Sheets for the wound core of a ten-pole servo motor with twelve tooth coils. A core is 90 mm long; we make 20,000 cores a year. All radii are from the shaft's axis.

- Rotor 50.2 mm across, running gap at least 0.5 mm. Peak field in the gap 1.06 T, at 250 Hz, briefly 417 Hz.
- Coils are wound in place by a needle, one per tooth: 1.12 mm wire at 1.22 mm pitch, up to ten wires along the tooth, inside a 0.5 mm liner.
- Aluminium housing, bore 92 H7. The core must stay tight in it at 100 °C.
- Two M4 set screws reach in to 44 mm behind the top tooth.
- End insulators have three 1.5 mm pegs at radius 43.8 mm, behind the teeth at 30°, 150° and 270° (top is 90°).

At these frequencies thin, low-loss steel pays, so I choose 0.35 mm M270-35A, coated with bonding varnish and stamped in a progressive die. A one-piece ring keeps the bore round and leaves no joints to assemble.

A 51.4 mm bore gives a 0.6 mm gap. Each tooth collects 1.06 x (2 x 25.7 / 5) x sin 75° = 10.5 T mm, so at 7 mm wide it runs at 1.5 T. Along the tooth the slot measures 13.6 mm: ten wires take 12.2 and two liner walls 1.0. The slot mouth is 2.6 mm, for the needle.

Outside it is 92.15 mm. The hot housing opens about 0.08 mm more than the core, and about 0.03 mm of grip remains at the largest bore. A groove 4.2 mm wide takes the set screws. Peg holes and groove sit behind teeth, not behind slots, where the ring is only 3.7 mm thick.

The part in CadQuery (millimetres):

```python
"""Stator lamination. One-piece core for needle winding; the strip comes with its insulating and bonding varnish."""

from math import cos, radians, sin, tan
import cadquery as cq

FLANGE = 100
HALF = FLANGE / 2
TEETH = 12
STATOR_SHEET = 0.35
STATOR_D, STATOR_BORE, TOOTH_W, SLOT_OPENING = 92.15, 51.4, 7, 2.6  # a shrink fit that stays tight in the hot housing
SHOE_X, YOKE_X, SLOT_CORNER = 27.35, 40.95, 0.8
SLOT_HALF = 180 / TEETH
LOCK_L = 6
LOCK_GROOVE_W = 4.2
LOCK_FLOOR = HALF - LOCK_L
PEG_R = 43.8
PEG_HOLE = 1.8
PEGS = 3


def polar(r, angle):
    return r * cos(radians(angle)), r * sin(radians(angle))


def turned(point, angle):
    """A corner (x, y, radius) turned about the origin."""
    c, s = polar(1, angle)
    return (point[0] * c - point[1] * s, point[0] * s + point[1] * c, *point[2:])


def slope(angle):
    return tan(radians(angle))


PEG_SPOTS = [polar(PEG_R, 90 + 360 / PEGS * (k + 0.5)) for k in range(PEGS)]


def prism(corners, height):
    """A prism through corners (x, y) or (x, y, radius)."""
    body = cq.Workplane("XY").polyline([c[:2] for c in corners]).close().extrude(height)
    for radius in sorted({c[2] for c in corners if len(c) == 3}):
        edges = [
            body.edges("|Z").edges(cq.selectors.NearestToPointSelector((c[0], c[1], height / 2))).val()
            for c in corners
            if c[2:] == (radius,)
        ]
        body = body.newObject(edges).fillet(radius)
    return body


def mirrored_in_slot(corners):
    """Corners on one tooth's side of a slot, followed by their images on the next tooth's side."""
    return corners + [turned((x, -y, *r), 2 * SLOT_HALF) for x, y, *r in reversed(corners)]


def slot_corners():
    """One slot, between the tooth on +x and the next, opening into the bore."""
    side, apex = TOOTH_W / 2, (YOKE_X, YOKE_X * slope(SLOT_HALF), SLOT_CORNER)
    flank = lambda x: (x, x * slope(SLOT_HALF) - SLOT_OPENING / 2 / cos(radians(SLOT_HALF)))
    half = mirrored_in_slot([flank(STATOR_BORE / 2 - 3), (*flank(SHOE_X), 0.3), (SHOE_X, side, SLOT_CORNER), (YOKE_X, side, SLOT_CORNER)])
    return half[:4] + [apex] + half[4:]


LOCK_GROOVE = [(i * LOCK_GROOVE_W / 2, y, 0.3) for i, y in ((-1, LOCK_FLOOR), (1, LOCK_FLOOR), (1, HALF - 2), (-1, HALF - 2))]

sheet = (
    cq.Workplane("XY")
    .circle(STATOR_D / 2)
    .circle(STATOR_BORE / 2)
    .extrude(STATOR_SHEET)
    .pushPoints(PEG_SPOTS)
    .circle(PEG_HOLE / 2)
    .cutThruAll()
    .cut(prism(LOCK_GROOVE, STATOR_SHEET))
)

slot = prism(slot_corners(), STATOR_SHEET)
for k in range(TEETH):
    sheet = sheet.cut(slot.rotate((0, 0, 0), (0, 0, 1), 360 / TEETH * k))

result = sheet
```
